- Covers the switch end of a toy's battery box. Datum: the joint with the tray, at the box's front end on its centreline.
- The tray is 35 mm wide. Its bulkhead, from x = 13.8 to 15, rises to 6.6 mm and is 32.6 mm wide at its foot. The sliding lid butts at x = 15; its section is 35 mm wide and 8 mm high with 5 mm corners.
- The switch's ears lie at height 2.0 and must be held down. Two 2 mm tapping screws come up through them at x = 6.7, y = ±11.5, and end at 6.6.
- A finger knob, 4 × 5 mm, moves 2 mm each way along y, centred at x = 6.7. Its flange, 6.4 × 14 mm, has its top at 6.6 and must stay captive.
- The lid's catch reaches in to x = 11.6, and its tip lifts to 6.7.
- Two 1.2 mm leads leave at the front through a notch 0.9 mm deep in the tray.
- Finger force 3 N. 30,000 a year.

The cap continues the lid's outline, so it is 35 mm wide, 8 mm high and 15 mm long with the same 5 mm corners. It is moulded in ABS and parted at the joint, and everything inside releases downward.

The top is 1.2 mm thick. Its underside at 6.8 mm leaves 0.2 mm over the knob's flange and clears both the bulkhead and the lifted catch. The side skirts are 1 mm thick and pass outside the bulkhead.

Two bosses, 4 mm across, reach down to the switch's ears, so the screws that hold the cap also clamp the switch. The screws bite 4.6 mm into pilot holes 5.2 mm deep, which stop 0.8 mm short of the outside. The flange ends its travel 0.4 mm from the bosses.

The window is 4.4 × 9.8 mm. That gives the knob 0.4 mm beyond its travel at each end, and the flange still covers the opening.

The front edge is plain. It presses the leads into their notch and squeezes them by 0.3 mm, a quarter of their thickness.

CAD program (FreeCAD, mm):

```python
"""Switch cap. The joint with the tray lies at Z = 9, so heights here are 9 mm more than those measured from the joint."""

import math
import FreeCAD as App
import Part
from FreeCAD import Vector

WALL = 1.2
DRAFT = 1
CORE_DRAFT = 0.6
PLAY = 0.2
SCREW_PILOT = 1.65
BOX_W = 35
BOX_H = 17
BOX_R = 5
BOX_SEAM = 9
CAP_L = 15
SKIRT = 1
SWITCH_X, SWITCH_TOP, SWITCH_TRAVEL = 6.7, 11, 2
SWITCH_EARS = 23
CAP_PILLAR_D = 4
CAP_PILOT = 5.2
KNOB = (4, 5)
OVERTRAVEL = 0.4


def slope(angle):
    return math.tan(math.radians(angle))


def rectangle(start, end, half, z):
    return Part.makePolygon([
        Vector(start, -half, z),
        Vector(end, -half, z),
        Vector(end, half, z),
        Vector(start, half, z),
        Vector(start, -half, z),
    ])


def box_shell(start, end, half, height, radius, draft):
    """A half of the box's rounded section from its seam to this height, leaning in by the draft."""
    lean = (height - BOX_SEAM) * slope(draft)
    shell = Part.makeLoft([
        rectangle(start, end, half, BOX_SEAM),
        rectangle(start + lean, end - lean, half - lean, height),
    ], True, True)
    long_edges = [e for e in shell.Edges
                  if abs(e.CenterOfMass.z - height) < 0.01 and abs(e.CenterOfMass.y) > 1]
    return shell.makeFillet(radius, long_edges)


def cover_room(start, end):
    return box_shell(start, end, BOX_W / 2 - SKIRT, BOX_H - WALL, BOX_R - WALL, DRAFT)


def cap_room():
    return cover_room(WALL, 3 * CAP_L)


def pillars():
    return [(SWITCH_X, SWITCH_EARS / 2), (SWITCH_X, -SWITCH_EARS / 2)]


outside, room = box_shell(0, CAP_L, BOX_W / 2, BOX_H, BOX_R, DRAFT), cap_room()
cap = outside.makeFillet(0.6, [e for e in outside.Edges
                               if e.CenterOfMass.z > BOX_SEAM + 0.1 and e.CenterOfMass.x < 1])
cap = cap.cut(room)

# screw bosses that clamp the switch's ears
bosses = [Part.makeCone(CAP_PILLAR_D / 2, CAP_PILLAR_D / 2 + 0.1, BOX_H - WALL - SWITCH_TOP,
                        Vector(x, y, SWITCH_TOP)) for x, y in pillars()]
pilots = [Part.makeCone(SCREW_PILOT / 2, SCREW_PILOT / 2 - CAP_PILOT * slope(CORE_DRAFT), CAP_PILOT,
                        Vector(x, y, SWITCH_TOP)) for x, y in pillars()]
cap = cap.multiFuse(bosses).removeSplitter()
cap = cap.cut(pilots)

# the slider's window
window_l = KNOB[0] + 2 * PLAY
window_w = KNOB[1] + 2 * (SWITCH_TRAVEL + OVERTRAVEL)
window = Part.makeBox(window_l, window_w, WALL,
                      Vector(SWITCH_X - window_l / 2, -window_w / 2, BOX_H - WALL))
window = window.makeFillet(0.5, [e for e in window.Edges
                                 if abs(e.CenterOfMass.z - (BOX_H - WALL / 2)) < 0.01])
cap = cap.cut(window)

result = cap
Part.show(result)
```
